- Connects a robot's upper-arm tube to the side port of a joint housing. There is one at each end of the tube.
- Datum: the port's flat face, z = 0, 115 mm across.
- Port: centring bore 92 mm, 3 mm deep; fourteen M4 threads, 9 mm deep, on a 100 mm circle; a hole for a 3 mm dowel on the same circle, midway between two threads, 5 mm deep.
- Tube: 86 mm outside. Its end stands at z = 11 and is bored to 81 mm, 21 mm deep.
- Screws go in from the side, past the tube, and must come out on site.
- Wires and their plugs pass through the middle.
- Load: 150 N m at peak, as bending or as twist.
- Each end must hold its angle round the tube, as the joints' axes have to stay parallel.
- Indoors, with dust and splashes.
- 3,000 a year.

Every face that matters is round, so it is turned from thick aluminium tube, then drilled.

A spigot 91.96 mm across and 2.5 mm high centres it on the port. The plate is 7 mm thick, with seats for the screw heads at 4.5 mm, so M4 × 12 screws get 7.5 mm of thread. At about 3 kN each, fourteen screws hold 14 × 3,000 × 0.15 × 0.05 = 315 N m by friction. The dowel only sets the angle.

The tube's side is a plug 80.88 mm across and 20 mm long, bonded with 0.06 mm of glue. In bending the bond sees 150,000 / (π × 40.4² × 20) = 1.5 MPa at most. Two 3 mm cross pins back it up. The model shows their holes, 6 mm from the tube's end, but the flange is made without them: the glue cures in a jig that holds the joints' axes parallel, and only then is each hole drilled and reamed through tube and plug at once.

The collar between plate and tube has the tube's 86 mm, with a 3 mm fillet at its root that just clears the screw seats. The 75 mm bore leaves room for plugs.

The model, in build123d:

```python
"""Upper flange."""

import math
from functools import cache
from build123d import *

CLEAR = {2: 2.4, 2.5: 2.9, 3: 3.4, 4: 4.5, 5: 5.5, 6: 6.6, 8: 8.5}
LEAD = 0.5
SLIP = 0.02
SHAFT_STEP = 0.25  # a side, from the rear bearing's seat down to the brake hub's
WEB, SNAP_LAND, SNAP_PLAY = 1.2, 1.2, 0.1  # front bearing: the web under it, the land over its snap ring, its end play
SHIELD_PILOT = 2
SHIELD_T = 3.5
SHIELD_LIP = 1.6
WAVE_GAP = 1.6
PLATE_Z = 12
PLATE_T = 2.5
BOARD_POST = 8
READER_H = 3
READ_GAP = 0.5
BACKING_WALL = 2.5
BACKING_GAP = 1


class Module:
    """Sizes of a joint module. Its z is the joint's axis, from output to cap; its x is the axis of the side port."""

    def __init__(self, **sizes):
        vars(self).update(sizes)
        self.mouth = -self.out + self.flange_t + self.gap
        self.shoulder = self.gear_z + self.gear_h
        self.floor = self.shoulder + self.floor_t
        self.boss_top = self.floor + self.boss_h
        self.hub_z = self.boss_top - SNAP_LAND - SNAP_PLAY - self.snap[2]
        self.front_z = self.hub_z - self.bearing[2]
        self.seal_z = self.front_z - WEB - self.seal[2]
        self.boss_foot = self.seal_z - LEAD
        self.web_r = self.bearing[1] / 2 - 1.25
        self.ledge_r = self.gear_r - 16.2
        self.park = self.mouth + self.gap + 3
        self.stack_z = self.boss_top + 1
        self.coil_top = self.stack_z + self.stack + self.coil
        self.sleeve_top = self.coil_top + 1 + SHIELD_PILOT
        self.deck = self.sleeve_top + SHIELD_T
        self.rear_z = self.deck - SHIELD_LIP - WAVE_GAP - self.bearing[2]
        self.plate_z = self.deck + PLATE_Z
        self.plate_top = self.plate_z + PLATE_T
        self.ring_z = self.plate_top + READER_H + READ_GAP
        self.tube_top = self.ring_z + 1
        self.board_z = self.plate_top + BOARD_POST
        self.shaft_r = self.bearing[0] / 2
        self.step_r = self.shaft_r - SHAFT_STEP
        self.tip_r = self.pin_r - self.pin_d / 2 - 0.75
        self.backing = (self.tip_r + BACKING_GAP, self.pin_r + self.collar_d / 2 + BACKING_WALL)
        self.band_r = self.gear_r + 0.75
        self.tube_bearing = (2 * self.tube_r, 2 * self.tube_r + 6, 4)
        self.tie_r = self.stator_r - 0.5


LARGE = Module(
    name="Large", out=65.2, port=70.65, r=58.5, port_r=57.5, wall=3.3, blend=9, rim_z=37.5, rim_slant=21.5,
    cap_z=63, cap_slant=6, cap_r=54, cap_x=2.5, crown=6, cap_lip=4, cap_wall=2.4, cap_screw_r=50, cap_post_r=3, cap_ribs={},
    cap_screws={45: (54.5, 10), 135: (26.5, 30), 225: (26.5, 30), 315: (54.5, 10)},  # angle: top of its post, length
    post_angles=(60, 180, 300),  # pillars of the end shield, the plate and the board
    screw=4, screws=10, screw_len=12, screw_r=50, hex_af=7, hex_h=2.8, washer=(8, 0.8), keyhole=9, twist=12,
    flange_t=4, bright=2.5, gap=4.2, pilot_r=46, pilot_h=2.5, rib_r=3.6, port_in=25,
    gear="25", gear_z=-58, gear_h=34, gear_r=55, gear_screws=12, gear_screw_r=51, gear_screw_len=30, race_r=43,
    spline_r=42.5, spline_h=10, spline_screws=16, spline_screw_r=38.5, spline_screw_len=20, pitch_r=31.5,
    floor_t=6.5, sleeve_t=4, seal=(30, 37, 4), bearing=(25, 37, 7), bearing_no=6805, tube_r=8.5, tube_wall=1.5,
    gear_ring=(90, 1.5), flange_ring=(66, 1.5),  # O-rings inside the gear's two screw circles: bore, cord
    boss_r=24, boss_h=6, snap=(38, 2.3, 1.5), abutment_r=13.5,  # snap ring: groove, width, thickness
    stator_r=42.5, bore_r=28, stack=16, coil=6, magnet_r=23.5, shield_r=52, post_r=47.5, board_r=47, board_post_r=39,
    hub_r=16, clip=(30.3, 1.5), star_r=24, teeth=6, tooth_root=10, pin_r=37, pin_d=6, collar_d=12, disc_r=28, ring_r=20,
    rated=108, peak=150, motor="1.7 N m 540 W", amps=10, bundle=4,  # the motor gives 120 N m lasting, the gear bears 108
    waves=4, clutch_strip=0.8, clutch=400, slip=2.1, preload_strip=0.45, preload=55,  # N, N m at a friction of 0.15
    grams={"flexspline": 170, "output bearing outer": 520, "output bearing inner": 370, "circular spline": 180,
           "wave generator": 230, "stator": 490, "magnet ring": 80})
UPPER_R, UPPER_WALL, UPPER_SCREWS = 43, 3, 14
UPPER_FLANGE_T, UPPER_COLLAR, UPPER_SPIGOT, UPPER_BORE_R, UPPER_SEAT = 7, 11, 20, 37.5, 4.5
UPPER_PINS, UPPER_DOWEL = (0, 180), (3, 8)  # pins through tube and spigot; the dowel that clocks a flange on its port
TUBE_SEAT, TUBE_BOND, TUBE_PIN, TUBE_PIN_AT = 0.5, 0.06, (3, 6), 6  # a tube's end: bored out by, bond line, pin, its place
UPPER_SEAT_R = UPPER_R - UPPER_WALL + TUBE_SEAT
FOOT = (Align.CENTER, Align.CENTER, Align.MIN)
HANG = (Align.CENTER, Align.CENTER, Align.MAX)


def polar(r, angle):
    return r * math.cos(math.radians(angle)), r * math.sin(math.radians(angle))


def circle(r, angles, start=0):
    """Points on a circle: at the angles listed, or so many evenly spaced."""
    if isinstance(angles, int):
        angles = [360 * k / angles for k in range(angles)]
    return [polar(r, start + a) for a in angles]


def level(points, z):
    return [(x, y, z) for x, y in points]


def section(*points):
    """Half section of a round piece, as (radius, z)."""
    with BuildSketch(Plane.XZ) as sketch:
        with BuildLine():
            Polyline(*points, close=True)
        make_face()
    return sketch.sketch


def port_dowels(screws):
    """Angles of a port's dowels: one, midway between two screws, on a port that takes this flange, and none on others."""
    return [180 / screws] if screws == UPPER_SCREWS else []


def upper_pin_places(z):
    return [Pos(0, 0, z) * Rot(0, 0, a) * Rot(0, 90, 0) for a in UPPER_PINS]


@cache
def make_upper_flange():
    """z = 0 is the face on the housing's port."""
    m, spigot, plug = LARGE, LARGE.pilot_r - SLIP, UPPER_SEAT_R - TUBE_BOND
    end = UPPER_COLLAR + UPPER_SPIGOT
    with BuildPart() as flange:
        revolve(section((UPPER_BORE_R + 2, -m.pilot_h), (spigot - LEAD, -m.pilot_h), (spigot, LEAD - m.pilot_h), (spigot, 0),
                        (m.port_r, 0), (m.port_r, UPPER_FLANGE_T - 1), (m.port_r - 1, UPPER_FLANGE_T), (UPPER_R, UPPER_FLANGE_T),
                        (UPPER_R, UPPER_COLLAR), (plug, UPPER_COLLAR), (plug, end - 1), (plug - LEAD, end), (UPPER_BORE_R, end),
                        (UPPER_BORE_R, 2 - m.pilot_h)), Axis.Z)
        root = flange.edges().filter_by(GeomType.CIRCLE).filter_by_position(Axis.Z, UPPER_FLANGE_T, UPPER_FLANGE_T)
        fillet(root.sort_by(SortBy.RADIUS)[0], 3)
        with Locations(level(circle(m.screw_r, UPPER_SCREWS), UPPER_SEAT)):
            Cylinder(3.75, UPPER_FLANGE_T, align=FOOT, mode=Mode.SUBTRACT)
            Cylinder(CLEAR[4] / 2, UPPER_SEAT, align=HANG, mode=Mode.SUBTRACT)
        with Locations(circle(m.screw_r, port_dowels(UPPER_SCREWS))):
            Cylinder(UPPER_DOWEL[0] / 2, UPPER_DOWEL[1] / 2 + 0.6, align=FOOT, mode=Mode.SUBTRACT)
        with Locations(upper_pin_places(UPPER_COLLAR + TUBE_PIN_AT)):
            Cylinder(TUBE_PIN[0] / 2, UPPER_R, align=FOOT, mode=Mode.SUBTRACT)
    return flange.part


result = make_upper_flange()
```
